With the thumb on this key, the operator of a wire bonder lowers the bonding head by hand: the harder the push, the lower the head, so up to 5 N must reach a force-sensing key faithfully. The sensor sits inside the mouse and the thumb outside it; from the axis of a fixed 3 mm cross pin and from the mouse's middle plane, the sensor's 4 mm plunger is 21 mm ahead, 18.5 mm left and 1.9 mm below the axis, with 0.8 mm of travel, and the shell's side wall, 32 mm left, has a notch 12.8 mm wide, centred 21 mm ahead, whose top is 2.1 mm above the axis. The pin is free from 12 to 24.3 mm left, and a flat disc lies 11 mm below it, reaching 65 mm left beside the notch; yearly need 200.

The thumb's force should arrive undivided, so the paddle's middle is placed 21 mm ahead of the pin, exactly as far as the sensor. The shape is vacuum cast in polyurethane, which suits 200 a year. The resin itself is black, so there is no paint for the thumb to wear off.

The paddle is 22 × 18 mm, hollow, with 2.5 mm walls. It hangs 2.5 mm above the disc, so that the sensor feels the whole 5 N before the paddle lands. The sensor's whole travel takes 0.8 × 32 / 21 = 1.2 mm at the paddle's front end. The rest is for the arm's give, which is greatest at the paddle's outer edge, 33 mm to the side of the sensor. With the resin at about 2000 MPa, and 700 MPa in shear, 5 N twists the arm by 5 × 24 × 17 / (700 × 196) = 0.015 rad, or 0.5 mm at that edge. Bending adds 5 × 24² × (24 / 3 + 9 / 2) / (2000 × 64) = 0.3 mm, and the play on the pin 0.05 × 33 / 11.7 = 0.1 mm. That makes 2.1 mm in all, and only a harder push lands the paddle on the disc. At 0.8 mm above the disc it would land with the sensor at 0.8 × 21 / 32 = 0.53 mm; a sensor that gives evenly would by then have felt only 5 × 0.53 / 0.8 = 3.3 N, and the arm's give would bring the landing sooner still.

A flat arm, 12 × 4 mm, passes through the notch, lies on the plunger and turns back to the pin. The notch's top stops it on the way up. At 5 N it is stressed where it turns by 5 × 18.5 / (12 × 4² / 6) = 2.9 MPa.

The thumb pushes 24 mm to one side of the sensor, which tries to tilt the key. The hub is therefore 11.7 mm long, and its bore is reamed to 3.05 mm.

The model, in OpenSCAD:

```openscad
// Side button. z = 0 is the disc's top and y = 0 the mouse's middle plane.
// +x points back and +y to the right; the pin's axis lies at x = 44, z = 11.

$fn = 96;

eps = 0.01;

BOARD_T = 1.6;
// the side button's paddle, which lands on the disc
THUMB_AT = [23, -42.5];
THUMB = [22, 18, 14];
THUMB_NECK = 12;
THUMB_FALL = 2.5;  // room for the sensor's whole travel and the arm's give at 5 N
BUTTON_PIN_AT = [44, 11];  // x, z
BUTTON_BORE = 3.05;
BUTTON_HUB_D = 8;
THUMB_HUB_Y = [-24, -12.3];
THUMB_ARM_T = 4;
KEY_BOARD_Z = 2.5;
FORCE_KEY = [12, 12, 3.5];
FORCE_PLUNGER = [4, 1.5];

KEY_Z = KEY_BOARD_Z + BOARD_T;
THUMB_ARM_Z = KEY_Z + FORCE_KEY[2] + FORCE_PLUNGER[1];

PADDLE_R = 3;      // upright corners
PADDLE_TOP_R = 2;  // top edge
PADDLE_WALL = 2.5;
PADDLE_ROOF = 3;
POCKET_R = 1;
ARM_INNER_R = 2;
ARM_OUTER_R = 3;

function arc(centre, r, from, to, steps = $fn / 4) =
    [for (i = [0 : steps]) let (a = from + (to - from) * i / steps)
        centre + r * [cos(a), sin(a)]];

module oblong(long, wide, r) {
    offset(r = r) square([long - 2 * r, wide - 2 * r], center = true);
}

// A block with rounded upright corners and a rounded top edge.
module paddle() {
    hull()
        for (sx = [-1, 1], sy = [-1, 1])
            translate([sx * (THUMB[0] / 2 - PADDLE_R), sy * (THUMB[1] / 2 - PADDLE_R), 0])
                rotate_extrude()
                    polygon(concat(
                        [[0, THUMB_FALL], [PADDLE_R, THUMB_FALL]],
                        arc([PADDLE_R - PADDLE_TOP_R, THUMB[2] - PADDLE_TOP_R], PADDLE_TOP_R, 0, 90),
                        [[0, THUMB[2]]]
                    ));
}

module arm() {
    back = THUMB_AT[0] - THUMB_NECK / 2;
    front = THUMB_AT[0] + THUMB_NECK / 2;
    outer = THUMB_HUB_Y[0];
    inner = THUMB_HUB_Y[1];
    translate([0, 0, THUMB_ARM_Z])
        linear_extrude(THUMB_ARM_T)
            polygon(concat(
                [[back, THUMB_AT[1]], [front, THUMB_AT[1]]],
                arc([front + ARM_INNER_R, outer - ARM_INNER_R], ARM_INNER_R, 180, 90),
                [[BUTTON_PIN_AT[0], outer], [BUTTON_PIN_AT[0], inner]],
                arc([back + ARM_OUTER_R, inner - ARM_OUTER_R], ARM_OUTER_R, 90, 180)
            ));
}

// A cylinder on the pin's axis, as long as the hub and longer by extra at each end.
module on_pin(d, extra = 0) {
    translate([BUTTON_PIN_AT[0], THUMB_HUB_Y[0] - extra, BUTTON_PIN_AT[1]])
        rotate([-90, 0, 0])
            cylinder(d = d, h = THUMB_HUB_Y[1] - THUMB_HUB_Y[0] + 2 * extra);
}

// A hollow paddle. Its arm passes through the shell's wall, lies on the force key and turns back to the pin.
module side_button_casting() {
    difference() {
        union() {
            translate([THUMB_AT[0], THUMB_AT[1], 0]) paddle();
            arm();
            on_pin(BUTTON_HUB_D);
        }
        translate([THUMB_AT[0], THUMB_AT[1], 0])
            linear_extrude(THUMB[2] - PADDLE_ROOF)
                oblong(THUMB[0] - 2 * PADDLE_WALL, THUMB[1] - 2 * PADDLE_WALL, POCKET_R);
    }
}

difference() {
    side_button_casting();
    on_pin(BUTTON_BORE, eps);
}
```
